This is the vacuum connection of a gauge head: the piece between a sensor tube and the customer's KF10 port.

Datum: the sealing face.

- KF10 to ISO 2861: 30 mm outside, 3 mm rim, 15° tapered back, centring recess 12.2 mm across and 2.5 mm deep.
- Stainless tube, 14 mm outside and 11 mm bore, with 0.3 mm chamfers. It arrives from behind on the axis, is joined permanently and leak-tight, and its end must lie 2.5 mm from the datum.
- A clamp or nut bears on the tapered back from 30 down to 23 mm diameter. Anything behind the taper must stay inside 23 mm.
- Vacuum, or 2 bar inside, which pulls on the tube with 31 N.
- Occasional acetone rinse; no baking.
- 3,000 a year.

The standard fixes the front, so the design work is in the tube joint. I turn the flange from 304L bar, which matches the tube and lets the seal face, recess and socket be cut concentric.

The socket is 14.1 mm, leaving 0.05 mm a side for braze to flow. It is 3.5 mm deep and ends in a step at 2.5 mm from the face. The tube stops on that step and needs no depth gauge. Allowing for the tube's chamfer, the braze area is π x 14 x 3.2 = 141 mm², so 31 N gives only 0.2 MPa.

A short hub, 15.5 mm across, carries the socket out to 6 mm. Its 0.7 mm wall heats quickly for brazing and stays well inside the 23 mm that the clamp needs. A 1 mm fillet blends hub and taper. The rim's front edge is broken by 0.3 mm.

CAD program (FreeCAD, mm):

```python
"""Sensor flange."""

from math import radians, tan

import FreeCAD as App
import Part
from FreeCAD import Vector

KF_D, KF_RIM, KF_TAPER = 30, 3, 15
KF_RECESS_D, KF_RECESS = 12.2, 2.5
EDGE = 0.3  # broken edges of turned pieces
HUB_D, HUB_BLEND, FLANGE_H = 15.5, 1, 6
TUBE_D = 14
JOINT_GAP = 0.1  # on the diameter of turned seats that are brazed, soldered or welded


def section(*corners):
    """Half section of a round piece, from (radius, z) corners."""
    points = [Vector(r, 0, z) for r, z in corners]
    return Part.Face(Part.makePolygon(points + points[:1]))


def flange_back(d):
    """Height of a KF flange's tapered back at diameter d."""
    return KF_RIM + (KF_D - d) / 2 * tan(radians(KF_TAPER))


socket = (TUBE_D + JOINT_GAP) / 2
flange = section((KF_RECESS_D / 2, 0), (KF_D / 2 - EDGE, 0), (KF_D / 2, EDGE), (KF_D / 2, KF_RIM),
                 (HUB_D / 2, flange_back(HUB_D)), (HUB_D / 2, FLANGE_H), (socket, FLANGE_H),
                 (socket, KF_RECESS), (KF_RECESS_D / 2, KF_RECESS)).revolve(Vector(0, 0, 0), Vector(0, 0, 1), 360)
hub_foot = [e for e in flange.Edges
            if isinstance(e.Curve, Part.Circle) and abs(e.Curve.Center.z - flange_back(HUB_D)) < 1e-4]
flange = flange.makeFillet(HUB_BLEND, hub_foot)

result = flange
Part.show(result)
```
